Back half of a curtain robot's housing. Indoors, up to 50 °C; 60,000 a year. Datum (mm): x from the middle, y back from the housing joint, z from the base.
- Skin: part of a rounded box 85 × 56, R23, cut at x ±29.5 and z 94; above it a tower 56 wide, to z 163.
- Front half: 2.6 × 10 screws from behind at (±13, 11) and (±20, 153); its bosses end at y −11.
- Drive plate: rear face y 12.4, screws at (21, 132), (−20, 103), (20, 102). It holds one wheel bearing, the front half the other; both must align at (0, 153). The wheel, 26 × 18, is centred on the joint and stands out at the top.
- Board: back face y 3.2, screws at (0, 40), (0, 60); battery contacts reach back at x ±9.4, z 20 and 90, and a 2.4 thermistor bead at (0, 66). Its USB-C socket opens downward at x 0, y 0, z 1.1.
- Two 18.4 × 65 cells; a reversed one must not connect. Sliding cover 49.2 wide, z 17 to 92.
- Side modules: lugs 12 × 2.8 at z 26 and 78 lift with 35 N a side. A latch barb 10 wide, at z 46, hooks into each flank at y 16.4 to 18.2; it moves 2 forward to let go.

Bearing alignment is the hardest demand, so one moulding should settle it. Four screw tubes, 8.2 mm outside, run forward to y −11. The upper two continue as collars to y −16. Drive plate and front half can both locate on these two, and the bearings then share one reference.

The screw heads seat at y −9, deep in the tubes, which leaves 8 mm of each 10 mm screw in the front bosses.

The battery bay is a well with 1.5 mm walls and its floor at y 6.4. Slots in the floor let the board's contacts through, so no lead is needed. Two ribs beside each plus contact stop a reversed cell's flat end about 0.4 mm short of it; only the raised button passes between them.

ABS, injection moulded with a 2 mm skin, gives this much detail in one piece. The lug notches lean 3° where the mould's halves shut on each other.

The model, in build123d:

```python
"""Rear shell. The two upper screw tubes flank the axle. They locate both of its bearings: the drive plate by the forks that it sets on them, the front half by their collars."""

from functools import cache
from math import copysign, radians, tan
from build123d import *

WALL, THIN_WALL, RIB, LIP = 2, 1.6, 1.2, 0.95
DRAFT, RIB_DRAFT, PIN_DRAFT = 1, 0.6, 0.5
SHUT_OFF = 3  # the lean of a window's edges, where the mould's halves shut on each other
PLAY = 0.2
SEAM = 0.1
LEAD = 0.4
PILOT_PLAY = 0.04
BLEND = 0.8
WIDTH, DEPTH, HEIGHT = 85, 56, 166
FACE_Y, BODY_R, FLANK_X, SHOULDER_Z = DEPTH / 2, 23, 29.5, 94
TOWER_X, TOWER_Z, TOWER_R, CROWN_R = 28, 163, 10, 8.5
LIP_H, WHEEL_SLOT_X, WHEEL_SLOT_Y = 1.5, 9.4, 9.8
INSIDE_R, BAY_R, LEDGE_R = 1, 0.8, 0.6  # in the corners of the flanks, and at the floor and the root of the battery bay
SHELL_SCREWS = [(x, z) for half, z in ((13, 11), (20, 153)) for x in (-half, half)]
SHELL_JOINT_Y, SHELL_HEAD_Y, TUBE_D, TUBE_BORE, COLLAR_L = -11, -9, 8.2, 5.4, 5
BIG_PILOT = 2.15
BIG_CLEAR = 2.9
BIG_BOSS = 5.6
SMALL_PILOT = 1.8
SMALL_BOSS = 4.6
CELL_D = 18.4
CELL_X = 9.4
CELL_Y = 16.1
BAY_X, BAY_Z, BAY_FLOOR_Y, BAY_WALL, CRADLES_Z = 18.9, (20, 90), 6.4, 1.5, (32, 78)
COVER_X = 24.6
COVER_Z = (17, 92)
COVER_Y = FACE_Y - WALL
LEDGE_Y = 24.2
CATCH_X, CATCH_Z, CATCH_LEG, CATCH_FOOT, COVER_TONGUE = (21.6, 24), 24, 1.6, 13, (24, 3)
COVER_TONGUE_Y = (COVER_Y - 0.3, COVER_Y + 0.7)
CATCH_T, CATCH_RAMP = 1.5, 0.8
CATCH_Y = LEDGE_Y - 0.05 - CATCH_T
DETENT_Z, DETENT_H, DETENT_ANGLE = 34.8, 0.5, 35  # a bump on each catch: the two let go at about 8 N, at 1.2% strain
FOAM_SIZE = (30, 12, 2.5)
CONTACT_W = 8
CONTACT_TOP_Y = 24.3
CONTACT_H = 3.2
PLUS_RIB_X, PLUS_RIB_H, PLUS_RIB_Y = 5.2, 3.7, 21.5  # only a cell's button reaches the contact between these ribs
SIGN_BAR, SIGN_H, SIGN_INSET = (5, 1.2), 0.3, 7.5
BEAD_Z = 66
BEAD_D = 2.4
WHEEL_D = 26
WHEEL_AT = (0, HEIGHT - WHEEL_D / 2)
PLATE_Y = (10, 12.4)
DRIVE_SCREWS = ((21, 132), (-20, 103), (20, 102))
BOARD_Y = 1.6
BOARD_T = 1.6
BOARD_SCREWS, BOARD_BOSS_Y, BOARD_RIB_X = ((0, 40), (0, 60)), 10, 16
USB_C_SIZE = (8.94, 3.2, 6.8)
USB_C_Z = 1.1
USB_C_GRIP = (13, 7)  # room for a USB Type-C plug's grip of 12.35 x 6.5
LATCH_Z = 46
LATCH_STROKE = 2
LATCH_BACK_Y = 16.4
BARB_W = 10
BARB_SHANK_Y = 18.2
LUGS_Z = (26, 78)
LUG_W = 12
LUG_T = 2.8
LUG_X = 26.4
CUT, KEEP, SIDES = Mode.SUBTRACT, Mode.INTERSECT, (-1, 1)
SKETCH_PLANES = {"x": (Plane.YZ, 1), "y": (Plane.XZ, -1), "z": (Plane.XY, 1)}


def span(size, middle=0):
    return middle - size / 2, middle + size / 2


def sided(side, pair):
    return side * pair[0], side * pair[1]


def lean(height):
    return height * tan(radians(RIB_DRAFT))


def oblong(across, high, radius=0):
    with BuildSketch() as sketch, Locations((sum(across) / 2, sum(high) / 2)):
        size = abs(across[1] - across[0]), abs(high[1] - high[0])
        if radius:
            RectangleRounded(*size, radius)
        else:
            Rectangle(*size)
    return sketch.sketch


def disc(at, diameter):
    with BuildSketch() as sketch, Locations(at):
        Circle(diameter / 2)
    return sketch.sketch


def outline(*corners):
    """A polygon; a corner's third number is its radius."""
    with BuildSketch() as sketch:
        with BuildLine():
            Polyline([corner[:2] for corner in corners], close=True)
        make_face()
        for u, v, radius in (corner for corner in corners if len(corner) == 3):
            fillet(sketch.vertices().sort_by_distance((u, v, 0))[0], radius)
    return sketch.sketch


def pad(sketch, axis, start, end, draft=DRAFT, mode=Mode.ADD):
    """Extrudes a sketch along an axis. It has its size at start, and narrows by the draft toward end."""
    plane, way = SKETCH_PLANES[axis]
    rise = way * (end - start)
    for face in sketch.faces():
        prism = Solid.extrude(face, (0, 0, rise))
        if draft:
            walls = [wall for wall in prism.faces() if abs(wall.normal_at().Z) < 0.5]
            prism = prism.draft(walls, Plane((0, 0, 0), z_dir=(0, 0, rise)), draft)
        add(plane.offset(way * start).location * prism, mode=mode)


def box(x, y, z, mode=Mode.ADD):
    pad(oblong(x, y), "z", *z, draft=0, mode=mode)


def bore(at, diameter, axis, mouth, end, draft=0, lead=LEAD):
    """A hole with a lead-in at its mouth."""
    pad(disc(at, diameter), axis, mouth, end, draft, CUT)
    pad(disc(at, diameter + 2 * lead), axis, mouth, mouth + copysign(lead, end - mouth), 45, CUT)


@cache
def body_form(side, inset=0):
    """The front (-1) or rear (1) half of body and tower, or the room inside it."""
    face_y = side * (FACE_Y - inset)
    with BuildPart() as lower:
        pad(oblong(span(WIDTH - 2 * inset), (inset, SHOULDER_Z - inset)), "y", 0, face_y)
        fillet([e for e in lower.edges() if abs(e.center().Y) > 1 and e.center().Z < SHOULDER_Z - BODY_R], BODY_R - inset)
        if not inset:  # the shoulders' blend runs out into the face
            fillet([e for e in lower.faces().sort_by(Axis.Z)[-1].edges() if abs(e.center().Y) > 1], BLEND)
        pad(oblong(span(2 * (FLANK_X - inset)), (-WALL, HEIGHT)), "y", 0, side * DEPTH, mode=KEEP)
        if inset == WALL:
            flanks = [lower.faces().sort_by(Axis.X)[end] for end in (0, -1)]
            fillet([e for flank in flanks for e in flank.edges() if abs(e.center().Y) > 1 and e.center().Z < SHOULDER_Z - BODY_R], INSIDE_R)
    with BuildPart() as form:
        pad(oblong(span(2 * (TOWER_X - inset)), (SHOULDER_Z - 2 * WALL, TOWER_Z - inset)), "y", 0, face_y)
        fillet([e for e in form.edges() if abs(e.center().Y - face_y) < 0.1 and abs(e.center().X) > 1], TOWER_R - inset)
        fillet([e for e in form.edges() if abs(e.center().Y) > 1 and e.center().Z > TOWER_Z - CROWN_R], CROWN_R - inset)
        add(lower.part)
    return form.part


@cache
def rim_outline(inset):
    """The body's outline at the joint of its shells."""
    return Plane.XZ.to_local_coords(body_form(1, inset).faces().sort_by(Axis.Y)[0])


def latch_hole(side, flank):
    with BuildPart() as hole:
        pad(oblong(sided(side, (LATCH_BACK_Y - LATCH_STROKE - 0.3, BARB_SHANK_Y + PLAY)), span(BARB_W + 3 * PLAY, LATCH_Z)), "x", flank * LUG_X, flank * WIDTH, 0)
    return hole.part


@cache
def rim_notches(side):
    """What both shells leave open at their joint: wheel slot, notches for the modules' lugs, charging port."""
    start, (port_w, port_t) = -side * 2 * LIP_H, (size + 0.5 for size in USB_C_SIZE[:2])
    with BuildPart() as notches:
        pad(disc(WHEEL_AT, WHEEL_D + 1.4), "y", start, side * WHEEL_SLOT_Y)
        pad(oblong(span(2 * WHEEL_SLOT_X), (WHEEL_AT[1], HEIGHT + 1)), "y", side * WHEEL_SLOT_Y, start, -SHUT_OFF)
        for flank in SIDES:
            for z in LUGS_Z:
                pad(oblong(sided(flank, (LUG_X, FLANK_X + 1)), span(LUG_T + PILOT_PLAY, z)), "y", side * (LUG_W / 2 + PLAY), start, -SHUT_OFF)
        for (width, thickness), top in (((port_w, port_t), WALL + PLAY), (USB_C_GRIP, USB_C_Z - SEAM)):
            pad(oblong(span(width), (3 * start, side * thickness / 2), thickness / 2 - SEAM), "z", -1, top, 0)
        pad(oblong(span(WIDTH), (-1, 2 * HEIGHT)), "y", start, side * DEPTH, SHUT_OFF, KEEP)
    return notches.part


def bay_form(grow=0):
    """The room in the battery bay, or the outside of its walls."""
    with BuildPart() as form:
        pad(oblong(span(2 * (BAY_X + grow)), (BAY_Z[0] - grow, BAY_Z[1] + grow), 1 + grow), "y", BAY_FLOOR_Y - grow, DEPTH, -DRAFT)
        fillet(form.edges().group_by(Axis.Y)[0], BAY_R + grow)
    return form.part


def tongue_window():
    width, length = COVER_TONGUE
    with BuildPart() as window:
        box(span(width + 2 * PLAY), (LEDGE_Y - 1, COVER_TONGUE_Y[1] + 0.05), (COVER_Z[1] - 0.3, COVER_Z[1] + length + PLAY))
    return window.part


def plus_ribs(z, inward, x):
    """Two ribs beside a plus contact. A reversed cell's flat end stops on them, 0.4 short of the leaf."""
    with BuildPart() as ribs:
        for side in SIDES:
            pad(oblong(span(THIN_WALL, x + side * PLUS_RIB_X), (z - inward, z + inward * PLUS_RIB_H)), "y", BAY_FLOOR_Y, CONTACT_TOP_Y, PIN_DRAFT)
        ramp = [(PLUS_RIB_Y, z + inward * PLUS_RIB_H), (CONTACT_TOP_Y, z + inward * RIB), (CONTACT_TOP_Y, z + inward * PLUS_RIB_H)]
        pad(outline(*ramp), "x", *span(WIDTH), 0, CUT)
    return ribs.part


def detent(face_y, play=0):
    """The side view of the bump on a catch, or of its notch under the ledge."""
    crest, slope = face_y + DETENT_H + play, 1 / tan(radians(DETENT_ANGLE))
    end = CATCH_Z + CATCH_FOOT
    return outline((face_y, DETENT_Z - DETENT_H * slope), (crest, DETENT_Z + play * slope), (crest, end + play), (face_y, end + 2 * play))


board_back = BOARD_Y + BOARD_T
with BuildPart() as shell:
    add(body_form(1))
    with BuildPart(mode=CUT):
        add(body_form(1, WALL))
        with BuildPart(mode=CUT) as bay:
            add(bay_form(BAY_WALL))
            box(span(WIDTH), (LEDGE_Y, DEPTH), (0, COVER_Z[1] + RIB))
            fillet(bay.faces().filter_by(Axis.Y).sort_by(Axis.Y)[1].inner_wires()[0].edges(), LEDGE_R)
        for side in SIDES:
            pad(oblong(sided(side, (BAY_X + 1, CATCH_X[1] + PLAY + RIB)), (0, CATCH_Z + 1)), "y", CATCH_Y - DETENT_H - THIN_WALL, DEPTH, -DRAFT, CUT)
        for x, z in DRIVE_SCREWS:
            pad(disc((x, z), BIG_BOSS), "y", PLATE_Y[1], DEPTH, -RIB_DRAFT, CUT)
            pad(oblong((x, 2 * x), span(RIB, z)), "y", PLATE_Y[1] + 2, DEPTH, -RIB_DRAFT, CUT)
        for at in BOARD_SCREWS:
            pad(disc(at, SMALL_BOSS + 0.6), "y", board_back, BAY_FLOOR_Y, -DRAFT, CUT)
        for side in SIDES:
            pad(oblong(span(RIB, side * BOARD_RIB_X), BAY_Z), "y", board_back, BAY_FLOOR_Y, -DRAFT, CUT)
        pad(oblong(span(RIB), (0, BAY_Z[0])), "y", board_back, DEPTH, -RIB_DRAFT, CUT)
        for x, z in SHELL_SCREWS[2:]:
            pad(oblong((x, 2 * x), span(RIB, z)), "y", 0, DEPTH, -RIB_DRAFT, CUT)
            pad(oblong((x, 2 * x), span(TUBE_BORE, z)), "y", FACE_Y - TOWER_R, DEPTH, -RIB_DRAFT, CUT)
    with BuildPart() as lip:
        pad(rim_outline(LIP + SEAM), "y", 0, -LIP_H, 0)
        chamfer(lip.edges().group_by(Axis.Y)[0], LEAD)
        pad(rim_outline(WALL), "y", 0, -LIP_H, 0, CUT)
    with BuildPart():
        for at in SHELL_SCREWS:
            pad(disc(at, TUBE_D), "y", SHELL_JOINT_Y, DEPTH, -RIB_DRAFT)
        add(body_form(1, WALL / 2) + body_form(-1, WALL / 2), mode=KEEP)
    for at in SHELL_SCREWS[2:]:
        pad(disc(at, TUBE_D), "y", SHELL_JOINT_Y, SHELL_JOINT_Y - COLLAR_L, RIB_DRAFT)
        bore(at, BIG_BOSS + PILOT_PLAY + 2 * lean(COLLAR_L), "y", SHELL_JOINT_Y - COLLAR_L, SHELL_JOINT_Y, RIB_DRAFT)
    add([rim_notches(1), *(latch_hole(1, flank) for flank in SIDES)], mode=CUT)
    with BuildPart(mode=CUT):
        add(bay_form())
        for z in CRADLES_Z:
            pad(oblong(span(WIDTH), span(THIN_WALL - PLAY, z)), "y", CELL_Y - 4, 0, -DRAFT, CUT)
        for side in SIDES:
            pad(disc((side * CELL_X, CELL_Y), CELL_D), "z", BAY_Z[0] + 1, BAY_Z[1] - 1, 0)
        for at in BOARD_SCREWS:
            pad(disc(at, SMALL_BOSS), "y", BOARD_BOSS_Y, 0, -DRAFT, CUT)
    for side in SIDES:
        for z, inward in zip(BAY_Z, (1, -1)):
            x, plus = side * CELL_X, side != inward
            window = oblong(span(CONTACT_W + 3 * PLAY, x), (z, z + inward * (CONTACT_H + LEAD)))
            pad(window, "y", BAY_FLOOR_Y, BAY_FLOOR_Y + 2 * BAY_R, -DRAFT, CUT)
            box(span(RIB + 1, x), (BAY_FLOOR_Y, CELL_Y + 2), (z - inward, z))  # a seat without draft behind the contact's crown
            pad(window, "y", board_back, BAY_FLOOR_Y, 0, CUT)
            pad(window, "y", BAY_FLOOR_Y - BAY_WALL + LEAD, BAY_FLOOR_Y - BAY_WALL, -45, CUT)
            for across, high in (SIGN_BAR, SIGN_BAR[::-1])[: 1 + plus]:  # polarity signs
                pad(oblong(span(across, x), span(high, z + inward * SIGN_INSET)), "y", BAY_FLOOR_Y, BAY_FLOOR_Y + SIGN_H, 0)
            if plus:
                add(plus_ribs(z, inward, x))
    bore((0, BEAD_Z), BEAD_D + 1, "y", BAY_FLOOR_Y - BAY_WALL, BAY_FLOOR_Y)
    box(span(2 * (COVER_X + PLAY)), (COVER_Y, DEPTH), (0, COVER_Z[1] + PLAY), CUT)
    box(span(FOAM_SIZE[0] + 1), (CELL_Y + CELL_D / 2, DEPTH), (0, BAY_Z[0] + 1), CUT)
    box(span(COVER_TONGUE[0] + 2 * PLAY), (COVER_TONGUE_Y[0] - SEAM, DEPTH), (BAY_Z[1] - 1, COVER_Z[1]), CUT)
    add(tongue_window(), mode=CUT)
    for side in SIDES:
        way, ledge_z = sided(side, (CATCH_X[0] - PLAY, CATCH_X[1] + PLAY)), CATCH_Z + CATCH_LEG + 0.05
        pad(oblong(way, (0, ledge_z)), "y", CATCH_Y - DETENT_H - PLAY, DEPTH, -DRAFT, CUT)
        pad(outline((LEDGE_Y, ledge_z - PLAY), (LEDGE_Y + CATCH_RAMP, ledge_z - PLAY), (LEDGE_Y, ledge_z + 1.5 * CATCH_RAMP)), "x", *way, 0, CUT)
        pad(detent(CATCH_Y + CATCH_T, SEAM), "x", *way, 0, CUT)
    for at in SHELL_SCREWS:
        pad(disc(at, TUBE_BORE), "y", SHELL_HEAD_Y, DEPTH, -RIB_DRAFT, CUT)
        pad(disc(at, BIG_CLEAR), "y", SHELL_JOINT_Y, SHELL_HEAD_Y, 0, CUT)
    for at in DRIVE_SCREWS:
        pad(disc(at, BIG_PILOT), "y", PLATE_Y[1], LEDGE_Y, PIN_DRAFT, CUT)
    for at in BOARD_SCREWS:
        pad(disc(at, SMALL_PILOT), "y", board_back, BOARD_BOSS_Y - RIB, 0, CUT)

result = shell.part
```
